On a robot's last axis, the cup of a strain wave gear must be joined to the tool flange, and the joint must also hold the inner ring of the flange's bearing. Cup and flange hub face each other 2 mm apart, each with an 11 mm centre bore (2.5 mm deep in the cup, 3.5 mm in the hub) and six holes for M4 screws on a 17 mm circle, 4.5 mm clear in the cup and tapped in the hub. The bearing's inner ring sits on the 25 mm hub and stands 0.02 mm proud of its end; the fixed outer ring begins at 33 mm diameter. Peak torque is 18 N m, in grease. Each robot needs one, 400 a year.

Two things need centring on each other, and a bearing ring needs pressing, all within 2 mm. A turned C45 disc does both: it is stiff enough to pass the screws' force out to the ring.

The disc is 2 mm thick and 30 mm across. It overlaps the inner ring by 2.5 mm all round and stays 1.5 mm clear of the outer one. Because the ring stands 0.02 mm proud, the disc meets it first, and the six M4 screws draw the disc toward the hub and so grip the ring. That grip is to be tested.

Ground stubs of 10.99 mm on both sides, 2 and 3 mm long, centre cup and flange and are 0.5 mm shorter than their bores. The screws carry the torque by friction, through six 4.5 mm holes drilled in a jig.

The part in build123d (millimetres):

```python
"""Clamp disc. z = 0 is the centre of the robot's wrist: the face toward the cup lies at z = 56, the one toward the hub at z = 58."""

import math
from functools import cache
from typing import NamedTuple
from build123d import *

X, Y, Z = Vector(1, 0, 0), Vector(0, 1, 0), Vector(0, 0, 1)
DRAFT = 1.1
LEAD_IN = 0.5
FINE_PLAY = 0.01
PILOT_PLAY = 0.03
PILOT_DEPTH = 2
PITCH = {2.5: 0.45, 3: 0.5, 4: 0.7, 5: 0.8, 6: 1, 8: 1.25, 10: 1.5, 12: 1.75}
CLEARANCE = {2.5: 2.9, 3: 3.4, 4: 4.5, 5: 5.5, 6: 6.6, 10: 11}
SUNK_HEAD = 2.24  # ISO 10642: across, in diameters


class Cup(NamedTuple):
    """An open strain wave component set of size 14."""

    length: float  # from the circular spline's outer face to the flexspline's boss
    screws: int  # in the circular spline
    hub: float  # of the wave generator


J6_CUP = Cup(21, 6, 6)
J6_SEAL = (30, 37, 4)
CUP_BORE = 11
CUP_BOSS_PCD = 17
CUP_BOSS_SCREW = 4
CUP_X = 35
CLAMP_T = 2
J6_BEARING_X = CUP_X + J6_CUP.length + CLAMP_T


def facing(point, out):
    """The plane through a point that looks along out."""
    return Plane(point, x_dir=Y if abs(Vector(out).X) > 0.99 else X if abs(Vector(out).X) < 0.01 else Z, z_dir=out)


def polar(r, degrees):
    return r * math.cos(math.radians(degrees)), r * math.sin(math.radians(degrees))


def circle_of(point, out, pcd, count, start=0):
    """Points on a bolt circle; count may be a list of angles."""
    angles = [start + 360 * k / count for k in range(count)] if isinstance(count, int) else count
    return [facing(point, out).from_local_coords(polar(pcd / 2, a)) for a in angles]


def lean(length, degrees=DRAFT):
    return length * math.tan(math.radians(degrees))


class Holes(NamedTuple):
    """Like holes that start at points of a face, which looks along out.

    kind: drill, sunk (with a countersink), spot (faced), tap, ream, bore (milled) or seat (a fit with a lead-in)."""

    name: str
    kind: str
    at: list
    out: Vector
    d: float
    depth: float
    blind: bool = False
    above: float = 0  # the cut starts so far above the points
    fine: float = 0  # pitch, if not coarse
    point: float = 140  # the drill's angle

    @property
    def pitch(self):
        return self.fine or PITCH[self.d]

    @property
    def screw(self):
        """The screw that passes a clearance hole."""
        return next(size for size, d in CLEARANCE.items() if d == self.d)

    @property
    def drill(self):
        return self.d - self.pitch if self.kind == "tap" else self.d - 0.2 if self.kind == "ream" else self.d

    @property
    def drilled(self):
        """Depth of the drill's full diameter."""
        return self.depth + (0 if not self.blind else 2 * self.pitch if self.kind == "tap" else 1 if self.kind == "ream" else 0)


def clear(name, at, out, screw, depth):
    return Holes(name, "drill", at, out, CLEARANCE[screw], depth)


def sunk_d(hole):
    return SUNK_HEAD * hole.screw + 0.1


def revolved(points):
    """The solid that an outline of (radius, z) sweeps about z."""
    return Solid.revolve(Face(Wire.make_polygon([(r, 0, z) for r, z in points])), 360, Axis.Z)


def cut_holes(*tables):
    for h in tables:
        r, outline = h.d / 2, [(0, h.above)]
        mouth = LEAD_IN if h.kind == "seat" else (sunk_d(h) - h.d) / 2 if h.kind == "sunk" else 0
        outline += [(r + mouth, h.above)] * bool(h.above) + ([(r + mouth, 0), (r, -mouth)] if mouth else [(r, 0)] * (not h.above)) + [(r, -h.depth)]
        if h.drilled > h.depth:
            outline += [(h.drill / 2, -h.depth), (h.drill / 2, -h.drilled)]
        outline += [(0, -h.drilled - h.blind * lean(h.drill / 2, 90 - h.point / 2))]
        with Locations(*[facing(p, h.out) for p in h.at]):
            add(revolved(outline), mode=Mode.SUBTRACT)


def turned(outside, inside=()):
    """The half section of a turned piece from steps of (diameter, from z, to z). Outer corners get a lead-in."""
    points = [(d / 2, z) for d, *ends in outside for z in ends]
    points += [(d / 2, z) for d, *ends in inside[::-1] for z in ends[::-1]] or [(0, outside[-1][2]), (0, outside[0][1])]
    points, section = [Vector(p) for p in points], []
    for a, b, c in zip(points[-1:] + points, points, points[1:] + points[:1]):
        size = min(LEAD_IN, 0.3 * (a - b).length, 0.3 * (c - b).length)
        broken = b.X > 0 and (b - a).cross(c - b).Z > 0
        section += [b + (a - b).normalized() * size, b + (c - b).normalized() * size] if broken else [b]
    return [(round(p.X, 3), round(p.Y, 3)) for p in section]


def lathe_piece(section, *holes):
    with BuildPart() as piece:
        with BuildSketch(Plane.XZ):
            Polygon(*section, align=None)
        revolve(axis=Axis.Z)
        cut_holes(*holes)
    return piece.part


def pilot(d, play=PILOT_PLAY):
    return d - play


def ring_of(z, out, pcd, count, start=0):
    return circle_of(Z * z, out, pcd, count, start)


CLAMP_Z, CLAMP_PILOT = CUP_X + J6_CUP.length, pilot(CUP_BORE, FINE_PLAY)
CLAMP_DISC = turned([(CLAMP_PILOT, CLAMP_Z - PILOT_DEPTH, CLAMP_Z), (J6_SEAL[0], CLAMP_Z, J6_BEARING_X), (CLAMP_PILOT, J6_BEARING_X, J6_BEARING_X + 3)])
CLAMP_DISC_HOLES = clear("screws", ring_of(CLAMP_Z, -Z, CUP_BOSS_PCD, 6), -Z, CUP_BOSS_SCREW, CLAMP_T)


@cache
def make_clamp_disc():
    return lathe_piece(CLAMP_DISC, CLAMP_DISC_HOLES)


result = make_clamp_disc()
```
